- Job: turn the spindle of a load switch when a sliding rack is drawn past. A 12 mm stroke must give about 106°.
- Datum: the pinion's axis; z = 0 is the rack's back face, forward positive.
- Rack: z = 0 to 5, module 1, 20° flanks, reference line 6.8 mm from the axis, tooth roots at 8.05 mm. It lies above the pinion in one switch and below it in the other.
- Bearing: a plastic bore, 8.0 mm at z = 0, narrowing 1° a side back to z = -9.3.
- Spindle: a square socket, 5.1 mm across at its mouth at z = -9.5, 6.5 mm deep, narrowing 1° a side. The fitter must see from the front which way round the pinion sits.
- A fixed rib at z = 5.2 keeps it in.
- Worst load: about 4 Nm, when a contact has welded and someone leans on the handle.
- Indoors, greased for life. 60,000 a year, two per product.

12 mm of rack for about 106° (1.85 rad) asks for a pitch radius of 6.5 mm: 13 teeth at module 1. So few teeth would be undercut at 20°. A profile shift of 0.3 avoids that and suits the rack's line at 6.8 mm.

Behind the 5 mm gear come a 7.8 mm hub and a 5 mm square stub, 6.5 mm long. At 4 Nm the stub sees 4000 / (0.208 × 5³) = 154 MPa in torsion, too much for moulded nylon or acetal. Die-cast zinc gives teeth, hub and square in one shot. Stub and teeth still need a test at that load.

Teeth, hub and stub taper 1° a side to leave the die. A blind bore, 4.2 mm at the front and 12.3 mm deep, evens out the walls and ends before the stub, which stays solid.

The square enters its socket four ways, and a quarter turn is 3.25 teeth, so a wrong one spoils the mesh. A 1.5 mm dimple on the front shows the right one.

The part in build123d (millimetres):

```python
"""Pinion."""

from math import acos, cos, degrees, pi, radians, sin, tan
from build123d import *

RIB = 2
FIT = 0.1
NOSE_Z = 62.2
DRIVE = 5
DRIVE_R = 0.3
DRIVE_L = 6.5
FRONT_Z = 69.5
PLATE_Z = FRONT_Z + RIB
PLINTH_L = PLATE_Z - NOSE_Z
MODULE = 1
TEETH = 13
SHIFT = 0.3
FLANK = 20
GEAR_T = 5
PINION_HUB = 7.8
MARK_D = 1.5
MARK_X = 3.8
MARK_DEEP = 0.4


def level(z):
    return Plane.XY.offset(z)


def polar(r, angle):
    return r * cos(radians(angle)), r * sin(radians(angle))


def post(d, z0, z1, draft=0, mode=Mode.ADD):
    """A round boss or hole, d across at z0 and narrowing toward z1."""
    size = dict(height=abs(z1 - z0), rotation=(180 * (z1 < z0), 0, 0), mode=mode)
    with Locations((0, 0, (z0 + z1) / 2)):
        if draft:
            Cone(d / 2, d / 2 - size["height"] * tan(radians(draft)), **size)
        else:
            Cylinder(d / 2, **size)


def gear_outline(inset):
    """The pinion's involute teeth, drawn in by inset all round."""
    pitch_r = MODULE * TEETH / 2
    base_r = pitch_r * cos(radians(FLANK))
    root_r, tip_r = pitch_r + MODULE * (SHIFT - 1.25) - inset, pitch_r + MODULE * (SHIFT + 1) - inset
    thick = MODULE * (pi / 2 + 2 * SHIFT * tan(radians(FLANK))) - 2 * inset

    def involute(r):
        return tan(acos(base_r / r)) - acos(base_r / r)

    flank = [(r, degrees(thick / 2 / pitch_r + involute(pitch_r) - involute(r))) for r in (base_r, (base_r + tip_r) / 2, tip_r)]
    with BuildSketch(mode=Mode.PRIVATE) as gear:
        with BuildLine():
            for k in range(TEETH):
                at, foot = 360 * k / TEETH, flank[0][1] + 1
                rise, fall = ([polar(r, at + way * half) for r, half in flank] for way in (-1, 1))
                Line(polar(root_r, at - foot), rise[0])
                ThreePointArc(*rise)
                Line(rise[-1], fall[-1])
                ThreePointArc(*fall[::-1])
                Polyline(fall[0], polar(root_r, at + foot), polar(root_r, at + 360 / TEETH - foot))
        make_face()
    return gear.face()


with BuildPart() as pinion:
    loft([gear_outline(0), level(GEAR_T) * gear_outline(GEAR_T * tan(radians(1)))], ruled=True)
    post(PINION_HUB, 0, FIT - PLINTH_L, 1)
    with BuildSketch(level(FIT - PLINTH_L)):
        RectangleRounded(DRIVE, DRIVE, DRIVE_R)
    extrude(amount=-DRIVE_L, taper=1)
    post(4.2, GEAR_T, RIB - PLINTH_L, 2, Mode.SUBTRACT)
    with Locations((MARK_X, 0)):  # timing mark: on both pinions it points to the right at 0
        post(MARK_D, GEAR_T, GEAR_T - MARK_DEEP, 15, Mode.SUBTRACT)

result = pinion.part
```
